This part hangs a timber grapple from its crane. The crane's rotator ends in a 40 mm shaft with a 25 mm cross hole; your part receives that shaft and is fixed to the grapple's roof plate.

Take the roof plate's upper face as datum. The plate is 8 mm thick, 97 × 78 mm, with at least 30 mm free beneath its middle. The cross pin's axis lies 19 mm above the datum, along the jaws' opening direction. The pin is 24.9 mm in diameter, with circlip grooves starting 33 mm either side of its middle. The circlips reach 16.4 mm from the pin's axis.

The load is 500 kg of timber and the grapple's own 26 kg, hanging and swinging, outdoors. Quantity: 200 a year.

The shaft pulls upwards on the cross pin, so the socket tries to lift off the roof plate. Whatever fixes it must carry the whole load.

It is turned from S355, which welds to the plate. A 52 mm spigot goes through the plate and is welded from below. A bead on top would foul the circlips, which come within 2.6 mm of the plate. The spigot is 16 mm long: 8 for the plate, 6 for the weld's leg and 2 to spare. The weld sees 5.16 kN ÷ (4.2 × π × 52 mm²) = 7.5 MPa, a wide reserve for swinging loads.

The outside is 65 mm, which leaves 0.5 mm to each circlip groove. The bore is 40.5 mm, for 0.5 mm of play on the shaft, with a 1 mm lead-in at the top. At 39 mm high, the socket keeps 7.5 mm of metal above the cross hole, where the pin pulls.

The model, in CadQuery:

```python
"""Rotator socket."""

import cadquery as cq

HEAVY_PLATE = 8
EDGE = 0.5  # broken edges
LEAD = 1  # lead-in chamfers
PIN_HOLE = 25  # H7
SOCKET_D, SOCKET_H = 65, 39
SOCKET_BORE = 40.5  # for a rotator's 40 mm shaft
SOCKET_WELD = 6  # leg of the fillet that holds the socket; it lies under the top plate, away from the circlips
SOCKET_SPIGOT_D, SOCKET_SPIGOT_L = 52, HEAVY_PLATE + SOCKET_WELD + 2
SOCKET_PIN_Z = 19


def section(points):
    """Half the section of a round piece through points (diameter, z), to be revolved about Z."""
    return cq.Workplane("XZ").polyline([(d / 2, z) for d, z in points]).close()


def land(d, start, end, first=EDGE, last=EDGE):
    """A stretch of one diameter with a chamfer at each end; negative chamfers open a bore."""
    opening = [(d - 2 * first, start), (d, start + abs(first))] if first else [(d, start)]
    closing = [(d, end - abs(last)), (d - 2 * last, end)] if last else [(d, end)]
    return opening + closing


SOCKET_OUTSIDE = land(SOCKET_SPIGOT_D, -SOCKET_SPIGOT_L, 0, LEAD, 0) + land(SOCKET_D, 0, SOCKET_H, 0, EDGE)
SOCKET_INSIDE = land(SOCKET_BORE, -SOCKET_SPIGOT_L, SOCKET_H, -EDGE, -LEAD)[::-1]

socket = section(SOCKET_OUTSIDE + SOCKET_INSIDE).revolve(360, (0, 0, 0), (0, 1, 0))
pin_hole = (
    cq.Workplane("YZ", origin=(0, 0, SOCKET_PIN_Z))
    .circle(PIN_HOLE / 2)
    .extrude(SOCKET_D, both=True)
)

result = socket.cut(pin_hole)
```
